Riders sit in a hard plastic shell and need padding under them: two equal layers to each seat, 50 mm in all, glued down and to each other.

Take the crotch strap's slot as the datum. Its rubber edging measures 65 mm across the seat and 27 along it, and the strap comes up through both layers. The flat of the pan runs from 140 mm ahead of the slot to 215 behind it, and 155 mm to each side. Four screws with 30 mm washers hold the shell by its pan. They lie 130 mm to each side, one pair 70 mm ahead and the other 145 mm behind, and must stay within reach of a key when the padding is in place.

48 pieces a year, used indoors.

Two layers make 50 mm, so each is 25 mm foam sheet. I die-cut the outline and slot in one stroke with a simple steel-rule tool. A moulded cushion would need a costly mould for 48 a year.

The pad is widest between the two pairs of screws, 304 mm. At both ends it narrows to about 200 mm, which leaves at least 13 mm free beside each screw's washer, so the shell can be unbolted without tearing foam. It is 310 mm long and stays on the flat of the pan, where glue holds best.

The strap's slot is 76 × 38 mm with round ends. That clears the rubber edging by more than 5 mm all round, and the webbing doesn't saw at the foam.

The part in CadQuery (millimetres):

```python
"""Seat cushion. Its underside lies on z = 0. The strap's slot, the brief's datum, is at x = -420, and -x is ahead."""

import cadquery as cq

CROTCH_X = -420
STRAP_SLOT = (60, 22)
CUSHION_T = 25


def flipped(points):
    return [(x, -y, r) for x, y, r in points]


def belt_slot(size, wider=0):
    """A cutter for the strap's slot, its length along y."""
    return (
        cq.Workplane("XY", origin=(CROTCH_X, 0, 0))
        .rect(size[1] + 2 * wider, size[0] + 2 * wider)
        .extrude(CUSHION_T)
        .edges("|Z")
        .fillet(10 + wider)
    )


def cushion(points):
    """A pad through corners (x, y, radius), with the strap's slot."""
    pad = cq.Workplane("XY").polyline([(x, y) for x, y, r in points]).close().extrude(CUSHION_T)
    for x, y, r in points:
        pad = pad.edges(cq.selectors.NearestToPointSelector((x, y, CUSHION_T / 2))).fillet(r)
    return pad.cut(belt_slot(STRAP_SLOT, 8))


half = [(-535, 100, 20), (-462, 100, 8), (-462, 152, 20), (-335, 152, 20), (-335, 98, 8), (-225, 98, 20)]

result = cushion(half + flipped(half[::-1]))
```
